Filtrate from a spin concentrator, up to 3 ml, collects in this tube. The user must see it, and pull the tube off by hand. It runs in rotor cavities for 15 ml conical tubes, 17 mm across. Datum is the tube's rim; sizes in mm.

- In filtration an oval sleeve enters 21.5 deep. It measures 14.9 × 14.3 at the rim and narrows 0.5° a side. Assembly spreads it by 0.04, at worst 0.12. Its collar, 16.5 across, presses on the rim with 670 N.
- In the reverse spin a cap enters 20 deep. Two ribs on it measure 14.95 across at the rim, and a band 16.0 across presses there with 300 N.

Both neighbours have their own lead-ins. The tube may be up to 70 long. It meets water, buffers of pH 1 to 9 and 70% ethanol. Make 500,000 a year.

The bore comes first: 14.75 at the rim makes the sleeve's long axis 0.15 tight, and springs the tube slightly oval to hold it. A 1.0 wall then gives 16.75 outside. Sprung, it measures 16.94 in the 17 cavity. The worst sleeve could bring it to 17.02, so assembled parts must be gauged.

Polycarbonate is clear and takes this flexing. Along the wall the spin load is 670 N over 49 mm², about 14 MPa. The rim is left square, without a chamfer, because it carries that load.

Inside and outside are drafted 0.5°, which releases the injection moulding and matches the sleeve, so the grip runs along the whole insertion. The tube is 54.5 long, with a cone over the last 22. That leaves 3.1 ml below the sleeve. The even wall cools evenly, and a gate at the tip keeps weld lines out of the gripped wall.

The model, in build123d:

```python
"""Filtrate tube, modelled mouth down: the rim lies at Z = 0 and the tip points up."""

from math import radians, tan
from build123d import *

draft_angle = 0.5
side_draft = tan(radians(draft_angle))
wall = 1.0
tube_d, tube_l, tube_cone, tube_tip_d = 16.75, 54.5, 22, 4.5
knee_r = 2
d = tube_d
length = tube_l
cone = tube_cone
tip_d = tube_tip_d

knee = length - cone
with BuildPart() as shell:
    with BuildSketch(Plane.XZ) as outline:
        Polygon((0, 0), (d / 2, 0), (d / 2 - knee * side_draft, knee), (tip_d / 2, length), (0, length), align=None)
        fillet([v for v in outline.vertices() if v.X > 0 and v.Y > 0], knee_r)
    revolve(axis=Axis.Z)
    offset(amount=-wall, openings=shell.faces().sort_by(Axis.Z)[0])

result = shell.part
```
